Keep oil mist and splashes out of a servo motor's encoder, at the joint between the aluminium housing's end and a plastic cap. Both are 59.6 mm square with relieved corners, which leave flats 38.4 mm wide. Seen from the motor's axis, the cap's rim covers 27.6 to 29.8 mm on each side (to 29.5 on top); near the corners it is solid outside x = 21.1 from y = 9.9 up, but for a 5.2 mm radius in that corner, and outside x = 17 above a line from (21.1, 17.6) to (17, 18.2), which is rounded by 1 mm at its first end and by up to 3 mm at the other. Four M3 screws at (±26.5, ±16) run in steel sleeves of 4.3 mm, which hold the joint open by exactly 1 mm. The housing's bore is 53.6 mm wide at its mouth. The bearing carrier in it is round there, 52.2 mm across, with an ear on each of the four sides that reaches 27.3 mm from the axis; the ears are up to 20.4 mm wide, and the bottom one 33.4 mm. 30,000 a year.

The sleeves fix the gap at 1 mm, so the seal has to come from the rubber's shape and not from screw torque. A flat sheet of 1 mm would have no squeeze at all. I mould nitrile rubber, which stands oil, with a bead 0.8 mm wide and 0.15 mm high on each face: 1.3 mm over the beads, squeezed to 1, or 23 per cent.

The beads run under the cap's rim, 28.6 mm from the axis along two sides and 28.5 along the other two. At the corners they turn inward past the screws, with about 1 mm of flat rubber between bead and hole. The screw holes thus lie outside the seal, and oil that creeps along a thread stays out. Inside the bead, 0.5 mm of land is left; the edge then clears the bearing carrier by 0.3 mm or more. The sleeve holes are 4.5 mm, so the rubber drops over the sleeves without being pinched.

The model, in CadQuery:

```python
"""Cap gasket."""

import cadquery as cq

SIZE = 60
BODY, FLAT, RELIEF_R, EDGE_R = 59.6, 38.4, 5.5, 1
GASKET_T = 1
TIE_X, TIE_Y = 26.5, 16
TIES = [(i * TIE_X, j * TIE_Y) for i in (-1, 1) for j in (-1, 1)]
SLEEVE_HOLE = 4.5
BEAD_W, BEAD_H, BEAD_LAND = 0.8, 0.15, 0.5  # squeezed from 1.3 to 1
BEAD_PATH = [(28.6, 12, 1.2), (24.6, 12, 2), (18.1, 23.4, 4), (18.1, 28.5, 1.2)]  # under the cap's wall and inside the screws


def quartered(corners):
    """Corners of the first quadrant, mirrored into all four."""
    upper = corners + [(-x, y, r) for x, y, r in corners[::-1]]
    return upper + [(x, -y, r) for x, y, r in upper[::-1]]


def rounded(corners):
    """A closed wire through corners (x, y, radius)."""
    points = [c[:2] for c in corners]
    sketch = cq.Sketch().polygon(points + points[:1])
    for x, y, r in corners:
        if r:
            sketch = sketch.reset().vertices(cq.selectors.NearestToPointSelector((x, y, 0))).fillet(r)
    return sketch.reset().wires().val()


def body_corners(size=BODY, flat=FLAT):
    """The square section with its relieved corners."""
    return quartered([(size / 2, flat / 2, EDGE_R), (flat / 2, flat / 2, RELIEF_R), (flat / 2, size / 2, EDGE_R)])


path = rounded(quartered(BEAD_PATH))
gasket = (
    cq.Workplane("XY")
    .add(rounded(body_corners(SIZE, FLAT + SIZE - BODY)))
    .add(path.offset2D(-BEAD_W / 2 - BEAD_LAND))
    .toPending()
    .pushPoints(TIES)
    .circle(SLEEVE_HOLE / 2)
    .extrude(GASKET_T)
)

# A sealing bead on each face
bead = (
    cq.Workplane("XY")
    .add(path.offset2D(BEAD_W / 2))
    .add(path.offset2D(-BEAD_W / 2))
    .toPending()
    .extrude(GASKET_T + 2 * BEAD_H)
    .translate((0, 0, -BEAD_H))
)

result = gasket.union(bead)
```
